A round plastic housing, 70 mm across and 340 mm long, stands upright in a sensor frame on an ocean buoy. Its upper part is pressed aside by set screws in another holder; this part surrounds its foot. The housing's foot rests on a round floor plate of 82.6 mm, welded on below. A frame plate 4.8 mm thick, with a hole of 82.95 mm, lies with its underside 69.5 mm above that floor, and the part is welded into it. The housing must drop in from above without sticking, even with salt on it. Side loads are a few tens of newtons, and the year's need is 12.

A short length of stainless tube does this with two square saw cuts and no machining. Tube of 82.55 mm enters the frame plate's hole with 0.2 mm a side, close enough to weld.

The wall is 4.76 mm, which leaves a bore of 73 mm. That is 3 mm more than the housing, so salt or a weld's shrinkage doesn't jam it. The play does no harm, because the set screws higher up press the housing against one side.

At 82 mm long, the tube rises from the floor through the frame plate and stands 7.7 mm above it. That leaves a step for a weld all round, on top as well as below.

CAD program (CadQuery, mm):

```python
"""Cup."""

import cadquery as cq

SOCKET_D = 82.55
SOCKET_WALL = 4.76
CUP_L = 82

result = (
    cq.Workplane("XY")
    .circle(SOCKET_D / 2)
    .circle(SOCKET_D / 2 - SOCKET_WALL)
    .extrude(CUP_L)
)
```
